Keep grain out of a relief valve. The valve is screwed into the side of a puffing cannon's mouth, and a 19.25 mm passage leads to it from the mouth's 100 mm bore. Something must cover the passage where it meets the bore, without standing into the bore, because the grain shoots past there.

The smallest grain is rice, about 2 mm across. Leave at least 80 mm² open for steam. Once the valve is fitted, the screen can be reached for cleaning only from the bore, 30 mm inside the open mouth, and it stays in the barrel for life. It meets steam at up to 14 bar, 250 °C, wash water and food; barrel and mouth are stainless steel. One is needed for each machine, which makes 100 a year.

A flat disc at the mouth of the passage does it. Set flush with the bore, it leaves no pocket for grain to pack into, and every shot sweeps across it.

The disc is 19 mm across, so it drops into the 19.25 mm passage and can be welded at its edge. It is 1.5 mm stainless sheet of grade 304, like its surroundings, so it welds to them and bears steam and food. It is passivated with the barrel.

Five parallel slots, 1.5 mm wide, stop a 2 mm grain. They are 16, 14 and 10 mm long, to suit the round outline, and 1.5 mm bars stand between them. Together they open about 94 mm², above the 80 asked for. Round holes of the same width would need more than fifty to pass as much.

The laser cuts slots and outline in one go.

The model, in OpenSCAD:

```openscad
// Relief screen.

$fn = 96;

SCREEN_D = 19;
SCREEN_T = 1.5;
SCREEN_SLOTS = 5;

module slot2d(length, d) {
    hull()
        for (x = [-1, 1] * (length - d) / 2)
            translate([x, 0]) circle(d = d);
}

linear_extrude(SCREEN_T, center = true)
    difference() {
        circle(d = SCREEN_D);

        for (k = [0 : SCREEN_SLOTS - 1]) {
            y = (2 * k + 1 - SCREEN_SLOTS) * SCREEN_T;
            length = floor(2 * sqrt(pow(SCREEN_D / 2 - SCREEN_T, 2) - y * y));
            translate([0, y]) slot2d(length, SCREEN_T);
        }
    }
```
